Soldered joints at the rear of a 48 V stepper motor must not touch the aluminium end piece that closes over them. Heights count from the stator's end face: the joints and board fixings reach 7.5 mm, the metal floor above them lies at 8.5 mm, and the metal's outer wall has a radius of 28.4 mm at the end face and leans in by 3°. In the middle a metal hub, with its root blend, reaches radius 19.6 mm. The board that carries the joints has a radius of 27.15 mm and its top at 7 mm; below it, winding wires reach radius 27.28 mm at a height of 4.4 mm. The cover can stand on a plastic rim 1 mm up, of radius 27.9 mm, and a rubber lead grommet with lips 11.4 mm wide fills a gap at one side. It sees no load but 95 °C, and 40,000 are needed a year.

Only 1 mm separates the joints from the metal floor, so the cover has to be thin and still stand by itself. Natural nylon PA6, injection-moulded with a 0.6 mm wall, does both and bears the heat.

It is a shallow ring-shaped cap with an outer skirt. The skirt stands on the plastic rim, and the end piece keeps it there, so no fastening is needed. With its top at 8.25 mm it leaves 0.15 mm over the joints inside and 0.25 mm under the metal floor. The end piece therefore closes on the stator without squeezing the cup.

The skirt leans in by 3°, parallel to the metal wall and about 0.2 mm from it, which also serves as mould draft. On its inside it clears the board's edge and the winding wires by about 0.09 mm, so its wall can't grow inward. The centre hole, radius 19.8 mm, passes the hub. A notch through skirt and cap takes the grommet's lips; it narrows toward the top, where it leaves them about 0.15 mm on each side.

CAD program (FreeCAD, mm):

```python
"""Insulating cup."""

import math

import FreeCAD as App
import Part
from FreeCAD import Vector

DRAFT_IN = 3
PLATE_T = 1
CUP_R, CUP_HOLE_R, CUP_T, CUP_H, CUP_CORNER = 28.15, 19.8, 0.6, 8.25, 1  # lower than its room, so that the metal end piece seats on the stator
LIP_W = 11.4


def slope(degrees):
    return math.tan(math.radians(degrees))


def drafted_disc(r, top, radius):
    """A disc from PLATE_T up to top, drafted inwards, with its upper edge rounded."""
    height = top - PLATE_T
    disc = Part.makeCone(r, r - height * slope(DRAFT_IN), height, Vector(0, 0, PLATE_T))
    rim = [e for e in disc.Edges if abs(e.CenterOfMass.z - top) < 0.01]
    return disc.makeFillet(radius, rim)


def rectangle(width, depth, y, z):
    """A rectangular wire centred on (0, y), at height z."""
    x, d = width / 2, depth / 2
    return Part.makePolygon([
        Vector(-x, y - d, z),
        Vector(x, y - d, z),
        Vector(x, y + d, z),
        Vector(-x, y + d, z),
        Vector(-x, y - d, z),
    ])


def cup_hollow():
    """The cup's inside, and its notch for the grommet."""
    under = CUP_H - CUP_T
    inside = drafted_disc(CUP_R - CUP_T, under, CUP_CORNER - CUP_T)
    width = LIP_W + 0.2 + 2 * CUP_H * slope(DRAFT_IN)
    inset = 2 * (CUP_H - PLATE_T) * slope(DRAFT_IN)
    notch = Part.makeLoft([
        rectangle(width, 5, CUP_R, PLATE_T),
        rectangle(width - inset, 5 - inset, CUP_R, CUP_H),
    ], True, True)
    return inside.fuse(notch).removeSplitter()


cup = drafted_disc(CUP_R, CUP_H, CUP_CORNER)
cup = cup.cut(Part.makeCylinder(CUP_HOLE_R, CUP_H + 1))
cup = cup.cut(cup_hollow()).removeSplitter()

result = cup
Part.show(result)
```
